- Holds a ball roller at the middle of each side of a sliding tray carrier. A station's jaws press on the ball and push the carrier into line.
- Datum: the underside of the carrier's 10 mm aluminium plate, on its cross axis; x outward, z up.
- The plate reaches to x 212, but has a notch 40 mm wide about the axis, cut back to x 188.
- Ball roller: 17 mm body with an M8 stud 12 mm long. Its axis points outward at z −18, and its seat is at x 204.
- The jaw pushes inward with up to 200 N.
- The next plate lies at z −28 and slides past this part by 15 mm each way.
- Dry factory air with some coolant mist; two per vehicle, 400 a year.

The roller has to sit just where the plate is notched, so the block bridges the notch. It is 70 mm long, with its screws 60 mm apart, 10 mm beyond each side of the notch. I mill it from C45 bar; steel holds small threads well under repeated knocks.

It is 16 mm thick, from x 188 to 204, so the 12 mm stud fits wholly inside a tapped through hole. It is 26 mm deep, which leaves 4 mm of steel under the M8 thread and 2 mm of air to the plate below.

Four M3 screws come down through the plate into holes 7.5 mm deep, in two rows 8 mm apart. A push of 200 N, 18 mm below the plate, tips the block about its inner edge with 3.6 N·m. The outer screws then pull with about 135 N each, which is little for M3. A plain cuboid with five holes needs only two clampings.

The model, in CadQuery:

```python
"""Middle block. x = 0 is the middle of its thickness, 196 mm out from the carrier's centre; z = 0 is the plate's underside."""

import cadquery as cq

BLOCK_T = 16
MIDDLE_BALL_DROP = 18
MIDDLE_BLOCK_HOLES = (8, 60)


def ball_block(width, drop, screws):
    ball_hole = cq.Workplane("YZ").center(0, -drop).circle(8 / 2).extrude(BLOCK_T / 2, both=True)
    return (
        cq.Workplane("XY", origin=(0, 0, -drop - 8))
        .box(BLOCK_T, width, drop + 8, centered=(True, True, False))
        .cut(ball_hole)
        .faces(">Z")
        .workplane(origin=(0, 0, 0))
        .rarray(*screws, 2, 2)
        .hole(3, 7.5)
    )


result = ball_block(70, MIDDLE_BALL_DROP, MIDDLE_BLOCK_HOLES)
```
